Operators set the speed of a cutting carriage with this hand dial, often in gloves. Heights are from the control plate's outer face, radii from the shaft.

- Potentiometer shaft: 6 mm, ending at 18 mm, with a flat from 8 mm up. Its 7 mm bush ends at 5 mm.
- The potentiometer turns 300 degrees and must not be driven against its own stops.
- A fixed screw on the plate may serve as a stop: head 5.5 mm across, at radius 25 mm, from 3 to 6 mm high, on an 8 mm spacer.
- Other screw heads on the plate reach 3.1 mm.
- Plate: 82 mm across; the dial stays within it. The plate lies under the carriage's body and faces down and back, 60 degrees below the horizontal.
- The setting must be readable, and the dial removable from outside.
- Dust and warm surroundings. 1,500 a year.

I turn it from 6061: a 74 mm rim for a gloved hand, joined to a 16 mm hub by a 4.5 mm web. The hollow between rim and hub takes out weight.

The back runs 3.5 mm off the plate, 0.4 mm above the tallest screw head but the stop's. An arc groove 6.5 mm wide and 3 mm deep rides over the stop screw's head. It allows 280 degrees, so the dial stops 10 degrees before the potentiometer does at each end.

The bore is 8 mm at the back, to clear the bush, then 6.02 mm on the shaft. An M3 set screw in the hub bears on the shaft's flat. The rim would block its key, so an 8 mm notch in the rim lets the key in. Eleven engraved marks, 6 mm long and numbered 0 to 10, divide the swing. They are on the rim's outer side: on the dial's face they would point down, out of sight of an operator above the carriage, and miss the need for a readable setting. The numbers are 6 mm high and stand beside their marks, with their tops toward the body; 0 is read with the dial turned fully anticlockwise, seen from its face. The marks still need a fixed line to be read against. I ask the body's designer for one, 1 mm wide and 4 mm long, on the body just above the dial, opposite the stop screw. The setting is then read from that side of the carriage.

The part in build123d (millimetres):

```python
"""Dial. z points outward from the control plate's inner face, so the brief's datum, the outer face, is at z = 2."""

import math
from build123d import *

BASE = (Align.CENTER, Align.CENTER, Align.MIN)
PITCH = {2.5: 0.45, 3: 0.5, 4: 0.7, 5: 0.8, 6: 1, 8: 1.25}  # ISO coarse threads


def sin(angle):
    return math.sin(math.radians(angle))


def cos(angle):
    return math.cos(math.radians(angle))


def tan(angle):
    return math.tan(math.radians(angle))


def polar(r, angle, centre=(0, 0)):
    return (centre[0] + r * cos(angle), centre[1] + r * sin(angle))


X, Y, Z = Vector(1, 0, 0), Vector(0, 1, 0), Vector(0, 0, 1)


def place(point, axis, x_dir=None):
    """Stands a piece on a point, with its z along axis."""
    axis = Vector(axis)
    x_dir = x_dir or (X if abs(axis.X) < 1e-9 else Y if abs(axis.Y) < 1e-9 else axis.cross(Z))
    return Location(Plane(Vector(point), x_dir=Vector(x_dir), z_dir=axis))


def anticlockwise(corners):
    area = sum(a[0] * b[1] - a[1] * b[0] for a, b in zip(corners, corners[1:] + corners[:1]))
    return corners if area > 0 else corners[::-1]


def outline(corners):
    """A face inside corners (x, y), or (x, y, radius) where they are rounded."""
    corners = anticlockwise(corners)
    points, spans = [Vector(c[0], c[1]) for c in corners], []
    for k, (p, c) in enumerate(zip(points, corners)):
        if len(c) < 3 or not c[2]:
            spans.append((p, None, p))
            continue
        a, b = (points[k - 1] - p).normalized(), (points[(k + 1) % len(points)] - p).normalized()
        half = a.get_angle(b) / 2
        spans.append((p + a * c[2] / tan(half), p + (a + b).normalized() * c[2] * (1 / sin(half) - 1), p + b * c[2] / tan(half)))
    edges = []
    for (start, middle, end), (following, _, _) in zip(spans, spans[1:] + spans[:1]):
        if middle is not None:
            edges.append(Edge.make_three_point_arc(start, middle, end))
        if (following - end).length > 1e-6:
            edges.append(Edge.make_line(end, following))
    return Face(Wire(edges))


def hole(point, axis, d, depth, tap=0, pitch=0, ream=False, through=False, lead=0, flat=False):
    """One line of a hole table. d is the finished size; tap is the thread's depth, under which the core drill goes on to depth; lead is the mouth's chamfer; flat gives it a flat floor."""
    return dict(at=Vector(point), along=Vector(axis).normalized(), d=d, depth=depth, tap=tap, pitch=tap and (pitch or PITCH[d]), ream=ream, through=through, lead=lead, flat=flat)


def tapped(point, axis, d, depth, pitch=0, through=False):
    return hole(point, axis, d, depth if through else depth + 3 * (pitch or PITCH[d]), depth, pitch, through=through)


def core_d(h):
    return round(h["d"] - h["pitch"] + 0.01, 1)


def drill(table):
    """Cuts a table of holes from the piece that is being built. Blind ones end in the drill's point, or in a flat floor."""
    for h in table:
        r, core = h["d"] / 2, core_d(h) / 2 if h["tap"] and not h["through"] else h["d"] / 2
        core -= 0.25 if h["ream"] and h["d"] > 13 and not h["through"] else 0  # a large reamer stops short of its drill's depth
        wall = [(q, h["tap"] or h["depth"] - 0.5) for q in (r, core)] if core < r else []
        mouth = [(r + h["lead"] + 0.4, -0.4), (r, h["lead"])] if h["lead"] else [(r, -0.4)]
        section = [(0, -0.4), *mouth, *wall, (core, h["depth"]), (0, h["depth"] + (0 if h["through"] or h["flat"] else core / tan(59)))]
        add(place(h["at"], h["along"]) * Solid.revolve(Plane.XZ * outline(section), 360, Axis.Z), mode=Mode.SUBTRACT)


def steps(z, *lands):
    """The wall of a turned piece or of its bore from z upward, as (radius, z). A land is (diameter, its upper end), then the chamfers at its lower and upper end; negative ones open a bore."""
    points = []
    for d, end, low, high in ((*land, 0, 0)[:4] for land in lands):
        points += [(d / 2 - low, z), (d / 2, z + abs(low))] if low else [(d / 2, z)]
        points += [(d / 2, end - abs(high)), (d / 2 - high, end)] if high else [(d / 2, end)]
        z = end
    return [p for p, q in zip(points, [None] + points) if p != q]


def turn(wall, bore=None, mode=Mode.ADD):
    """Revolves the section between a wall and a bore, which runs along the axis where it is closed."""
    inner = bore or [(0, wall[0][1]), (0, wall[-1][1])]
    revolve(Plane.XZ * outline([*wall, *inner[::-1]]), Axis.Z, mode=mode)


def arc_slot(r, start, end, width):
    """A face with round ends along an arc about the origin, anticlockwise from start to end."""
    h, middle = width / 2, (start + end) / 2
    spans = [(polar(r + h, start), polar(r + h, middle), polar(r + h, end)), (polar(r + h, end), polar(h, end + 90, polar(r, end)), polar(r - h, end)),
             (polar(r - h, end), polar(r - h, middle), polar(r - h, start)), (polar(r - h, start), polar(h, start - 90, polar(r, start)), polar(r + h, start))]
    return Face(Wire([Edge.make_three_point_arc(*span) for span in spans]))


def stop_slot(r, start, end, pin, play=0.6):
    """An arc slot in which a pin runs from start to end."""
    short = math.degrees(play / 2 / r)
    return arc_slot(r, start + short, end - short, pin + play)


def prism(face, z0, z1, plane=Plane.XY):
    return plane * Solid.extrude(Pos(0, 0, z0) * (outline(face) if isinstance(face, list) else face), (0, 0, z1 - z0))


STANDOFF_R = 25
DIAL_D, DIAL_BACK, DIAL_WEB, DIAL_RIM, DIAL_HUB_D, DIAL_SKIRT_D = 74, 5.5, 10, 17, 16, 67
DIAL = steps(DIAL_BACK, (DIAL_D, DIAL_RIM, 1, 0.5), (DIAL_HUB_D, DIAL_RIM + 3, 0, 0.5))
DIAL_BORE = steps(DIAL_BACK, (8, DIAL_WEB), (6.02, DIAL_RIM + 3, 0, -0.3))
DIAL_SCREW_Z, NOTCH_W, NOTCH_Z = 14, 8, 11
DIAL_HOLES = [tapped((0, DIAL_HUB_D / 2, DIAL_SCREW_Z), -Y, 3, 6, through=True)]
DIAL_SWING = 140  # each way; a screw's head in a groove stops the dial 10 degrees before the potentiometer would
DIAL_GROOVE, DIAL_GROOVE_DEPTH = stop_slot(STANDOFF_R, 90 - DIAL_SWING, 90 + DIAL_SWING, 5.5, 1), 3
# Marks 0 to 10 on the rim's outer side, where an operator above sees them; a clockwise turn brings up the higher ones
DIAL_TICKS, TICK_W, TICK_DEPTH, TICK_L, TICK_Z = [270 + DIAL_SWING * k / 5 for k in range(-5, 6)], 1, 0.4, 6, 7
# The numbers' strokes, as wide as the marks: centre across and up, width, height. The 1 has a flag and a foot, so that it isn't taken for a mark
STROKES = {"a": (0, 2.5, 4, 1), "b": (1.5, 1.25, 1, 3.5), "c": (1.5, -1.25, 1, 3.5), "d": (0, -2.5, 4, 1), "e": (-1.5, -1.25, 1, 3.5),
           "f": (-1.5, 1.25, 1, 3.5), "g": (0, 0, 4, 1), "h": (0, 0, 1, 6), "i": (-1, 2.5, 2, 1)}
DIGITS = ("abcdef", "dhi", "abdeg", "abcdg", "bcfg", "acdfg", "acdefg", "abc", "abcdefg", "abcdfg")
DIGIT_AT, DIGIT_PITCH = 4, 5  # along the rim: from a mark to its first digit's centre, and on to the next

with BuildPart() as dial:
    turn(DIAL, DIAL_BORE)
    turn(steps(DIAL_WEB, (DIAL_SKIRT_D, DIAL_RIM)), steps(DIAL_WEB, (DIAL_HUB_D, DIAL_RIM)), mode=Mode.SUBTRACT)
    with Locations((0, DIAL_D / 2 - 2, NOTCH_Z)):
        Box(NOTCH_W, 8, 7, align=BASE, mode=Mode.SUBTRACT)
    with Locations(*[Location((*polar(DIAL_D / 2, a), TICK_Z), a) for a in DIAL_TICKS]):
        Box(2 * TICK_DEPTH, TICK_W, TICK_L, align=BASE, mode=Mode.SUBTRACT)
    for number, a in enumerate(DIAL_TICKS):
        for k, digit in enumerate(str(number)):
            out = Vector(*polar(1, a - math.degrees((DIGIT_AT + k * DIGIT_PITCH) / (DIAL_D / 2))))
            with BuildSketch(Plane(out * (DIAL_D / 2 - TICK_DEPTH) + Z * (TICK_Z + TICK_L / 2), x_dir=out.cross(Z), z_dir=out)):
                for across, up, width, height in [STROKES[s] for s in DIGITS[int(digit)]]:
                    with Locations((across, up)):
                        Rectangle(width, height)
            extrude(amount=2 * TICK_DEPTH, mode=Mode.SUBTRACT)
    add(prism(DIAL_GROOVE, DIAL_BACK, DIAL_BACK + DIAL_GROOVE_DEPTH), mode=Mode.SUBTRACT)
    drill(DIAL_HOLES)

result = dial.part
```
